We need a cross rail under the free end of an 8 mm deck plate, to carry that end and hold its middle down. Take x = 0 at the cart's centre line.

Two bought joints grip the side rails at x = ±175 mm and face each other with their shoulders at x = ±120 mm. Each has a split spigot that spreads in a 21 mm bore, 16 mm deep, and a body 28 mm across. The deck's underside lies 14 mm above the spigots' axis. One M5 screw comes down through the deck at x = 0 and reaches 12 mm below it. Nobody can get a spanner under there.

Worst load: 250 N downward at the middle. Five a year, for indoor use.

The spigots ask for a 21 mm bore, and the deck for a top face 14 mm above the axis. The 28 mm ribbed 6063-T6 pipe of the frame gives both. It is sawn to 240 mm, shoulder to shoulder.

The screw needs a thread that can be fitted from outside. A blind rivet nut does this, and it goes in a rib that is turned upward. The wall there is 3.5 mm thick, against 1.5 mm between the ribs. The hole is 7 mm, countersunk to 8 mm so that the nut's head lies flush and the deck sits flat.

The joints can rock on the side rails, so the span is 350 mm, and 250 N at its middle bends the rail with 250 × 0.35 / 4 = 22 N·m. At the drilled section that is about 37 MPa.

The part in build123d (millimetres):

```python
"""End rail. It is drawn along z from its end at the cart's x = -120, so the cart's centre line lies at z = 120; the +x rib is the one turned upward."""

import functools
import math
from build123d import *

PIPE_D, PIPE_CORE = 28, 24
PIPE_BORE = 21
RIB_TOP, RIB_ROOT = 10, 9  # four dovetail ribs, which the joints grip
TEE, DECK_TEE, KNOB_TEE, ELBOW_UP, ELBOW_R = 38, 55, 56, 36, 22  # from the gripped pipe's axis to the end of the next pipe
PLUG_T = 3
SIDE_X, LOW_Z, MID_Z, TOP_Z = 175, 112, 210, 326
REAR_Y = 745
POST_Y = -205
NOSE_Y = -281
ELBOW_Y = 262
LEG_TOP = 265
BEARER_SCREW_X = 100
INNER_X = 140
INNER_FOOT = 84
CASTOR_H = 88
TIE_SCREW_X = 104
POST_FOOT = CASTOR_H + PLUG_T
DECK_T = 8
DECK_Z = TOP_Z + PIPE_D // 2 + DECK_T
PILLAR_L = 80
TRAY_T = 2
TRAY_TOP = DECK_Z - PILLAR_L
HOOK_SCREW_X = (35, 80)
SHELF_T = 4
SHELF_Z = 464
MAST_L = 380
DRIVER_Z = 718
DRIVER_SIZE = (24, 40, 126)
DRIVER_LUG = 7
UP = (0, 0, 1)
LEFT = (0, 1, 0)
AHEAD = (1, 0, 0)
LOW = (Align.CENTER, Align.CENTER, Align.MIN)
SIDES = (-1, 1)
RIVET_NUT = {4: (6, 9.5), 5: (7, 10.5)}
BREAK = 0.5  # lead-in chamfer


def at(x, y, z, up=UP, along=None):
    """A place whose z points up, and whose x points along."""
    return Location(Plane(origin=(x, y, z), x_dir=along or (LEFT if abs(up[0]) > 0.9 else AHEAD), z_dir=up))


@functools.cache
def pipe_outline():
    with BuildSketch() as outline:
        with PolarLocations(0, 4):
            root, top = math.sqrt(PIPE_CORE ** 2 - RIB_ROOT ** 2) / 2 - 0.1, PIPE_D / 2
            Polygon((root, -RIB_ROOT / 2), (top - 1, -RIB_TOP / 2), (top, -RIB_TOP / 2), (top, RIB_TOP / 2), (top - 1, RIB_TOP / 2), (root, RIB_ROOT / 2), align=None)
        Circle(PIPE_D / 2, mode=Mode.INTERSECT)
        Circle(PIPE_CORE / 2)
    return outline.sketch


def make_pipe(length, nuts=(), thread=5):
    """nuts: where the +x rib takes a blind rivet nut, along the pipe."""
    with BuildPart() as pipe:
        extrude(pipe_outline(), amount=length)
        Cylinder(PIPE_BORE / 2, length, align=LOW, mode=Mode.SUBTRACT)
        for z in nuts:
            with Locations(at(PIPE_D / 2, 0, z, AHEAD)):
                CounterSinkHole(RIVET_NUT[thread][0] / 2, RIVET_NUT[thread][0] / 2 + BREAK, PIPE_D / 4, counter_sink_angle=90)
    return pipe.part


CROSS_L, INNER_CROSS_L, END_RAIL_L = 2 * (SIDE_X - TEE), 2 * (INNER_X - TEE), 2 * (SIDE_X - DECK_TEE)
MAST_FOOT = SHELF_Z + PLUG_T
DRIVER_SCREW_Z = (DRIVER_Z + DRIVER_LUG, DRIVER_Z + DRIVER_SIZE[2] - DRIVER_LUG)
PIPES = {  # length, rivet nuts, their thread
    "Long rail": (REAR_Y - POST_Y - 2 * TEE,),
    "Top rail": (ELBOW_Y - ELBOW_R - NOSE_Y,),
    "Rear leg": (LEG_TOP - POST_FOOT,),
    "End post": (TOP_Z - TEE - POST_FOOT,),
    "Elbow post": (TOP_Z - ELBOW_UP - MID_Z - TEE,),
    "Inner post": (DECK_Z - DECK_T - PLUG_T - INNER_FOOT,),
    "Tray prop": (TRAY_TOP - TRAY_T - PLUG_T - LOW_Z - TEE,),
    "Upright": (SHELF_Z - SHELF_T - PLUG_T - MID_Z - KNOB_TEE,),
    "Cross rail": (CROSS_L,),
    "Castor rail": (CROSS_L, [CROSS_L / 2 + s * TIE_SCREW_X for s in SIDES], 5),
    "Bearer rail": (CROSS_L, [CROSS_L / 2 + s * BEARER_SCREW_X for s in SIDES], 5),
    "End rail": (END_RAIL_L, [END_RAIL_L / 2], 5),
    "Inner rail": (INNER_CROSS_L,),
    "Hook rail": (INNER_CROSS_L, [INNER_CROSS_L / 2 + s * x for s in SIDES for x in HOOK_SCREW_X], 5),
    "Mast": (MAST_L, [z - MAST_FOOT for z in DRIVER_SCREW_Z], 4),
}

result = make_pipe(*PIPES['End rail'])
```
